A drone's battery is strapped up against the underside of a flat tray, 48 mm wide and 96 mm long, from which four screw heads stand out, each 4.2 mm across and 1.8 mm high. Their centres lie 14 mm to each side of the tray's middle and 34.5 mm before and behind it. A slot 44 mm long and 10 mm wide runs lengthwise through the tray's middle. This part fills the space between the tray and a thin soft mat, which is stuck to this part and lies against the battery, and must keep the heads off the mat when two straps are pulled tight by hand; 200 are needed a year.

The pad is a spacer that must yield a little but never let a screw head through. It is cut by laser from 3 mm self-adhesive closed-cell polyethylene foam of about 45 kg/m³, which needs no die at 200 a year and sticks straight to the tray.

The heads are 1.8 mm high, so the foam can be squeezed by 1.2 mm, or 40%, before they come level with its face. With a pull of 50 N in each strap, the two sides of both straps press with 200 N on the 3,500 mm² of foam that the tray backs, or 0.057 N/mm². This foam takes about 0.1 N/mm² to be squeezed by 40%, so the heads stay off the mat; a soft open-cell foam would go flat and let them through. Four 6 mm holes leave 0.9 mm round each head, enough for the pad to be placed by hand.

The outline is 44 × 92 mm, 2 mm inside the tray's edge all round, so the straps don't catch and peel it. Within that outline it covers as much as it can, which keeps the pressure from the straps low. The corners are rounded to 2 mm.

The part in build123d (millimetres):

```python
"""Battery pad. Thicker than the screw heads under the tray, even when the straps squeeze it."""

from build123d import *

BRACKET_Y = (-42, 27)
BRACKET_FOOT_X = 14
PACK = (48, 152, 30)
TRAY_L = 96
TRAY_Y = -7.5
PACK_PAD_T = 3
TRAY_SCREWS = [(x, y - TRAY_Y) for y in BRACKET_Y for x in (-BRACKET_FOOT_X, BRACKET_FOOT_X)]

with BuildPart() as pad:
    with BuildSketch():
        RectangleRounded(PACK[0] - 4, TRAY_L - 4, 2)
        with Locations(*TRAY_SCREWS):
            Circle(3, mode=Mode.SUBTRACT)
    extrude(amount=PACK_PAD_T)

result = pad.part
```
